The rear of an actuator's motor housing needs closing. Cable, status lamp and cover screws all meet here.

Positions are from the motor's axis, across and up; minus is the controller's side.
- Cover: 68 mm high, reaching 34 and -48 mm across, with two 4 x 12 mm bevels on the minus side and a 1.8 mm wall.
- Four M3 pan head screws, heads 5.6 x 2.4 mm, at (30, ±30) and (-41, ±30). Heads must not stand out.
- Cable grommet at (19, 3), for a 12 mm hole in a 2.2 mm wall.
- Light pipe, 3 mm, at (-35.5, 12).
- A metal tray's tongue, 20 mm wide and 2 mm thick, centred at -43.7 mm, reaches 1.8 mm past the cover's end and needs support on both faces.
- Electronics inside, so it must not feed a flame.
- 3,000 a year.

Holes, supports and locating ribs in one thin part call for injection moulding, and the electronics call for a V0 grade: PC-ABS.

The cap is 4.5 mm thick overall but hollowed to a 2.2 mm wall, which suits the grommet and cools evenly. A 1.9 mm rim bears on the cover's end. Round each screw a 9 mm boss keeps the full height, so the clamp force runs straight into the cover. The heads sit in 3 mm recesses, below the surface.

Six ribs, two on each of three sides, enter the cover by 2.5 mm with 0.5 mm of play, and centre the cap before the screws go in. Small forks hold the tray's tongue on both faces with 0.2 mm of play. Their mouths are chamfered, because the tongue is found blind. Walls have 1 degree of draft. The lamp's hole is 3.1 mm.

The model, in FreeCAD:

```python
"""End cap."""

import math
import FreeCAD as App
import Part
from FreeCAD import Vector

LEAD_IN = 0.5
DRAFT = 1
CORE_R = 2
CLEAR = {2.5: 2.9, 3: 3.4, 4: 4.5, 5: 5.5}  # ISO 273 medium
BOX_H, BOX_FAR, BOX_NEAR, BOX_R = 68, 34, 48, 3  # height, and reach to each side of the axis
BEVEL_IN, BEVEL_H, BEVEL_R = 4, 12, 2
CAP_T = 4.5
CAP_R = 0.6
TIE_HOLES = [(x, y) for x in (30, -41) for y in (30, -30)]
TIE_SCREW = 3
TIE_HEAD_ROOM = 5.8
TIE_SUNK = 3
COVER_T = 1.8
COVER_PLAY = 0.5
CAP_WALL, CAP_RIM, CAP_BOSS_D, CAP_DRAFT = 2.2, 1.9, 9, 1
CAP_RIB_T, CAP_RIB_H, CAP_RIB_L, CAP_RIB_PITCH = 1.3, 2.5, 4, 30
CABLE_AT = (19, 3)
GROMMET_HOLE_D = 12
LAMP_HOLE_D = 3.1
LAMP_AT = (-35.5, 12)
TRAY_T = 2
TRAY_Y = -44.7
TONGUE_W = 20
TONGUE_PLAY = 0.2


def slope(degrees):
    return math.tan(math.radians(degrees))


def box_corners(inset=0):
    """The corners of cover and cap: square on the far side, bevelled over the controller."""
    half = BOX_H / 2
    turn = math.atan2(BEVEL_H, BEVEL_IN)
    upper = [
        (BOX_FAR - inset, half - inset),
        (BEVEL_IN - BOX_NEAR + inset * math.tan(turn / 2), half - inset),
        (inset - BOX_NEAR, half - BEVEL_H - inset * math.tan((math.pi / 2 - turn) / 2)),
    ]
    return [Vector(x, y, 0) for x, y in upper] + [Vector(x, -y, 0) for x, y in upper[::-1]]


def arc_points(centre, start, end):
    """Start, middle and end of the shorter arc around centre."""
    middle = (start - centre) + (end - centre)
    middle.normalize()
    return start, centre + middle * (start - centre).Length, end


def round_corner(corner, back, ahead, radius):
    """The arc that rounds a corner; back and ahead point along its two sides."""
    half = back.getAngle(ahead) / 2
    inward = back + ahead
    inward.normalize()
    reach = radius / math.tan(half)
    centre = corner + inward * (radius / math.sin(half))
    return arc_points(centre, corner + back * reach, corner + ahead * reach)


def round_boss(corner, back, ahead, boss, boss_r, radius):
    """The arcs that lead from one wall around a screw boss to the next wall."""
    ends = []
    for along, normal in ((back, Vector(back.y, -back.x, 0)), (ahead, Vector(-ahead.y, ahead.x, 0))):
        rise = radius - (boss - corner).dot(normal)
        centre = boss + normal * rise + along * math.sqrt((boss_r + radius) ** 2 - rise ** 2)
        on_wall = centre - normal * radius
        on_boss = boss + (centre - boss) * (boss_r / (boss_r + radius))
        ends.append((centre, on_wall, on_boss))
    (centre_1, wall_1, boss_1), (centre_2, wall_2, boss_2) = ends
    return [
        arc_points(centre_1, wall_1, boss_1),
        arc_points(boss, boss_1, boss_2),
        arc_points(centre_2, boss_2, wall_2),
    ]


def box_outline(inset=0, shrink=0, bosses=()):
    """The rounded outline, led around the bosses; shrink moves all of it inwards."""
    corners = box_corners(inset + shrink)
    arcs = []
    for i, corner in enumerate(corners):
        back = corners[i - 1] - corner
        ahead = corners[(i + 1) % len(corners)] - corner
        back.normalize()
        ahead.normalize()
        near = [Vector(x, y, 0) for x, y in bosses if math.hypot(x - corner.x, y - corner.y) < CAP_BOSS_D / 2]
        if near:
            arcs += round_boss(corner, back, ahead, near[0], CAP_BOSS_D / 2 + shrink, CORE_R - shrink)
        else:
            radius = BOX_R if corner.x > 0 else BEVEL_R
            arcs.append(round_corner(corner, back, ahead, radius - shrink))
    edges = []
    for arc, following in zip(arcs, arcs[1:] + arcs[:1]):
        edges.append(Part.Arc(*arc).toShape())
        if (following[0] - arc[2]).Length > 1e-5:
            edges.append(Part.LineSegment(arc[2], following[0]).toShape())
    return Part.Wire(edges)


def fillet_top(body, height):
    return body.makeFillet(CAP_R, [e for e in body.Edges if e.CenterOfMass.z > height - 0.001])


def cap_outside():
    top = box_outline(shrink=CAP_T * slope(CAP_DRAFT)).translated(Vector(0, 0, CAP_T))
    return fillet_top(Part.makeLoft([box_outline(), top], True, True), CAP_T)


def cap_hollow():
    """The room inside the rim, between the four screw bosses."""
    height = CAP_T - CAP_WALL
    bottom = box_outline(CAP_RIM, 0, TIE_HOLES)
    top = box_outline(CAP_RIM, height * slope(DRAFT), TIE_HOLES).translated(Vector(0, 0, height))
    return fillet_top(Part.makeLoft([bottom, top], True, True), height)


def rib(x_min, x_max, y, height):
    """A rib that hangs from the floor and narrows downwards."""
    wires = []
    for z, d in ((floor, 0), (floor - height, height * slope(DRAFT))):
        x1, x2 = x_min + d, x_max - d
        y1, y2 = y - CAP_RIB_T / 2 + d, y + CAP_RIB_T / 2 - d
        wires.append(Part.makePolygon([
            Vector(x1, y1, z), Vector(x2, y1, z), Vector(x2, y2, z), Vector(x1, y2, z), Vector(x1, y1, z),
        ]))
    return Part.makeLoft(wires, True, True)


def hole(x, y, diameter):
    return Part.makeCylinder(diameter / 2, CAP_T + 2, Vector(x, y, -1))


floor = CAP_T - CAP_WALL
inside = BOX_FAR - COVER_T - COVER_PLAY
cap = cap_outside().cut(cap_hollow())

for reach, height in ((inside + 1, floor), (inside, floor + CAP_RIB_H)):  # ribs that enter the cover
    ribs = []
    for angle in (-90, 0, 90):
        for y in (-CAP_RIB_PITCH / 2, CAP_RIB_PITCH / 2):
            ribs.append(rib(reach - CAP_RIB_L, reach, y, height).rotated(Vector(0, 0, 0), Vector(0, 0, 1), angle))
    cap = cap.multiFuse(ribs).removeSplitter()

forks = []  # forks for the tray's tongue
for y in (-TONGUE_W / 4, TONGUE_W / 4):
    x = TRAY_Y - TONGUE_PLAY
    forks.append(rib(x - CAP_RIM, x, y, floor))
    x = TRAY_Y + TRAY_T + TONGUE_PLAY
    forks.append(rib(x, x + CAP_RIB_L, y, floor))
cap = cap.multiFuse(forks).removeSplitter()

mouth = [
    e for e in cap.Edges
    if TRAY_Y - LEAD_IN < e.CenterOfMass.x < TRAY_Y + TRAY_T + LEAD_IN
    and abs(e.CenterOfMass.z) < 0.001
    and e.BoundBox.XLength < 0.001
]
cap = cap.makeChamfer(LEAD_IN, mouth)

holes = []
for x, y in TIE_HOLES:
    holes.append(hole(x, y, CLEAR[TIE_SCREW]))
    holes.append(Part.makeCone(
        TIE_HEAD_ROOM / 2, TIE_HEAD_ROOM / 2 + TIE_SUNK * slope(DRAFT), TIE_SUNK, Vector(x, y, CAP_T - TIE_SUNK)
    ))
holes.append(hole(*CABLE_AT, GROMMET_HOLE_D))
holes.append(hole(*LAMP_AT, LAMP_HOLE_D))
for tool in holes:
    cap = cap.cut(tool)

result = cap.removeSplitter()
Part.show(result)
```
